The earth contact of a Schuko outlet has to touch both side strips of the plug, and do so before the live pins connect. All heights are from the top of the earth bar, all radii from the outlet's axis.

The bar is brass, 5 mm wide and 1.2 mm thick, and lies on a metal floor. The contact is welded on it and crosses it at 45°. The plug's strips are 32 mm apart over their outer faces, and enter from the front, at 42 mm. The well is 19 mm in radius, with a recess on each side out to 23.6 mm and 4.6 mm wide. Its floor, from 23.0 to 24.5 mm up, has a window on each side, 4.1 mm wide, whose outer edge at a radius of 20.6 mm can back a spring.

Press on each strip with about 6 N. The push of a plug must not load the weld. Nothing may catch a plug on its way in or out. 160,000 a year.

One U-shaped strip reaches both sides of the plug and needs only one weld. It is phosphor bronze, 3.5 × 0.6 mm, formed in a progressive die and tinned with the bar.

The middle is flat to 5.5 mm either side, just past the bar's edges at 45°. From there each foot slopes down until its heel stands on the metal floor, so a plug's push goes into the floor and not the weld.

The legs rise at a radius of 20.3 mm through the windows, whose outer edges back them. Above, they bend inward to noses about 29 mm apart, so each strip spreads its nose by 1.4 mm. At the estimated 6 N, acting 11.7 mm above its backing, the stress is 6 × 11.7 / (3.5 × 0.6² / 6) = 334 MPa.

The lead-in slopes at 27.5°, and the tips end behind the well's wall, where no plug can catch them. The legs' outer faces, at a radius of 20.6 mm, just meet the edges that back them.

The part in OpenSCAD (millimetres):

```openscad
// Earth clip.

$fn = 96;

EARTH_T = 1.2;
CLIP_T = 0.6;
CLIP_WIDTH = 3.5;
CLIP_BEND_R = 1.8;
CLIP_LEG = 20.3;
// beside the earth bar each foot slopes down, and its heel stands on the housing's floor
CLIP_FLAT = 5.5;
CLIP_HEEL = 0.1 - EARTH_T;
CLIP_LINE = [
    [CLIP_FLAT, CLIP_T / 2],
    [CLIP_LEG, CLIP_HEEL],
    [CLIP_LEG, 27.5],
    [14.5, 35.2],
    [17, 40],
    [19.5, 41.6]
];

function reversed(points) = [for (i = [len(points) - 1 : -1 : 0]) points[i]];

function u_line(half) = concat([for (p = reversed(half)) [-p.x, p.y]], half);

line = u_line(CLIP_LINE);
radius = CLIP_BEND_R;
thickness = CLIP_T;
width = CLIP_WIDTH;

function normalized(v) = v / norm(v);

// Half the thickness, square to the left of the way from start to end.
function left(start, end) =
    let (d = normalized(end - start))
    [-d.y, d.x] * thickness / 2;

// The strip's left side along the points, from one square end to the other.
function side(points) =
    let (
        bend = radius + thickness / 2,  // on the centre line
        last = len(points) - 1
    )
    [
        points[0] + left(points[0], points[1]),
        for (i = [1 : last - 1])
            let (
                p = points[i],
                u = normalized(p - points[i - 1]),
                v = normalized(points[i + 1] - p),
                n = [-u.y, u.x],
                angle = atan2(cross(u, v), u * v),
                turn = sign(angle),
                setback = bend * tan(abs(angle) / 2),
                centre = p - u * setback + n * turn * bend,
                r = turn * bend - thickness / 2,
                steps = ceil($fn * abs(angle) / 360)
            )
            for (k = [0 : steps])
                let (a = angle * k / steps)
                centre - (n * cos(a) - u * sin(a)) * r,
        points[last] + left(points[last - 1], points[last])
    ];

rotate([90, 0, 0])
    linear_extrude(width, center = true)
        polygon(concat(side(line), side(reversed(line))));
```
